A carriage plate sticks out from two upright guide sleeves, and a brace under each side must keep it from drooping. Both sides use the same part, so 200 a year.

Datums: the sleeve's axis and the carriage's underside, with distances out along the brace and down.
- Sleeve: bronze, 28.58 mm in diameter, ending 57 mm down. It has a radial M4 thread facing the brace at 50.5 mm down.
- Carriage: an M4 thread in its underside, 101.5 mm out.
- Obstacle: a fixed base lies 61.8 mm down when the carriage is lowest. A chamber bolt stands on it, 30 mm out. Its head or nut needs a radius of 8 mm up to a height of 9 mm, and the bolt's end, 8 mm thick, may stand 14 mm high.

The carriage presses down on the outer end with up to 120 N. The brace works in air and is baked at 200 °C.

The shortest path for the load is a strut from the outer thread down to the sleeve, so the brace rises at 30 degrees. The 120 N at its end then becomes about 240 N along it. A bar of 6061-T6, 9.5 mm wide and 12.7 mm deep, is stiff enough and grows with the aluminium carriage in a bake.

The bolt decides the underside. A notch starting 21 mm out leaves the full 14 mm above the base. It cuts the depth to 7.7 mm, but the pocket for the lower screw's head reaches higher and leaves only 4.1 mm of the bar whole above it. If those 4.1 mm carried the 240 N alone, 4.3 mm off its line, they would see about 45 MPa, under half of the 100 MPa or so at which 6061-T6 yields at 200 °C. The notch's corner is rounded by 3.5 mm.

At the lower end a saddle bored to the sleeve's diameter takes the thrust, and an M4 screw holds it there. An ordinary cap head, 4 mm high, would end 22.3 mm out, 0.3 mm inside the room that the chamber bolt's head needs. The screw therefore has a low head (DIN 7984, 2.8 mm high), which ends 21.1 mm out, 0.9 mm clear of that room. The top ends in a flat 15 mm long against the carriage, with a second M4. Two 6.5 mm holes cross the bar. The side is milled lying down, and saddle and screw holes with the brace standing at its slope.

The model, in build123d:

```python
"""Brace. Origin on the sleeve's axis in the carriage's underside; a saddle at the lower end is screwed to the sleeve."""

from math import cos, radians, tan
from build123d import *

PLATE = 12.7
PRESS = 0.02
CLEARANCE = {3: 3.4, 4: 4.5, 5: 5.5, 6: 6.6, 8: 9.0}
COUNTERBORE = {3: 6.0, 4: 7.6, 5: 9.5, 6: 10.5, 8: 14.0}
BASE_T = 20
CARRIAGE_TOP = 94.5
CARRIAGE_Z = CARRIAGE_TOP - PLATE
SLEEVE_D = 28.6
BRACE_W = 9.5
BRACE_H = 12.7
BRACE_SLOPE = 30
BRACE_REACH, BRACE_NOSE, BRACE_SCREW_AT, BRACE_GRIP = 106, 6, 101.5, 6.5
BRACE_HOLES_AT, BRACE_HOLE_D = (37.5, 88), 6.5
BRACE_RISE, BRACE_DEPTH = tan(radians(BRACE_SLOPE)), BRACE_H / cos(radians(BRACE_SLOPE))
BRACE_HEEL = -BRACE_NOSE - BRACE_REACH * BRACE_RISE
HEEL_SCREW_DROP, HEEL_SCREW_AT = 50.5, SLEEVE_D / 2 + 4  # a low-head M4 ties the saddle to the sleeve, clear of the base's bolt
BOLT_ROOM, BOLT_NOTCH_AT, BOLT_NOTCH_ROUND = 14, 21, 3.5  # a notch clears the head or nut of the base's bolt under each brace
BOLT_NOTCH_Z = BASE_T + BOLT_ROOM - CARRIAGE_Z
BRACE_HOLES = [(x, BRACE_HEEL + BRACE_DEPTH / 2 + x * BRACE_RISE) for x in BRACE_HOLES_AT]
DOWN = (0, 0, -1)
RIGHT = (1, 0, 0)
BACK = (0, 1, 0)
ON_BASE = (Align.CENTER, Align.CENTER, Align.MIN)


def profile(*points):
    """A closed outline in the XZ plane."""
    with BuildSketch(Plane.XZ, mode=Mode.PRIVATE) as outline:
        with BuildLine():
            Polyline(*points, close=True)
        make_face()
    return outline.sketch


def drill(places, way, d, depth):
    with Locations(*[Plane(p, z_dir=way) for p in places]):
        Cylinder(d / 2, depth, align=ON_BASE, mode=Mode.SUBTRACT)


def brace_outline(start):
    """The brace's side as (x, z), from the nose round to its lower end at x = start and back."""
    heel = BRACE_HEEL + start * BRACE_RISE
    return [(BRACE_REACH, 0), (BRACE_REACH, -BRACE_NOSE), (start, heel), (start, heel + BRACE_DEPTH), (-(BRACE_HEEL + BRACE_DEPTH) / BRACE_RISE, 0)]


with BuildPart() as brace:
    extrude(profile(*brace_outline(0)), BRACE_W / 2, both=True)
    drill([(0, 0, 0)], DOWN, SLEEVE_D - PRESS, -BRACE_HEEL)
    with BuildSketch(Plane.XZ):
        with Locations((BOLT_NOTCH_AT, BOLT_NOTCH_Z)):
            RectangleRounded(2 * BOLT_ROOM, BOLT_ROOM, BOLT_NOTCH_ROUND, align=(Align.MIN, Align.MAX))
    extrude(amount=BRACE_W / 2, both=True, mode=Mode.SUBTRACT)
    drill([(x, -BRACE_W / 2, z) for x, z in BRACE_HOLES], BACK, BRACE_HOLE_D, BRACE_W)
    drill([(BRACE_SCREW_AT, 0, 0)], DOWN, CLEARANCE[4], BRACE_GRIP)
    drill([(BRACE_SCREW_AT, 0, -BRACE_GRIP)], DOWN, COUNTERBORE[4], BRACE_DEPTH)
    drill([(0, 0, -HEEL_SCREW_DROP)], RIGHT, CLEARANCE[4], HEEL_SCREW_AT)
    drill([(HEEL_SCREW_AT, 0, -HEEL_SCREW_DROP)], RIGHT, COUNTERBORE[4], BRACE_REACH)

result = brace.part
```
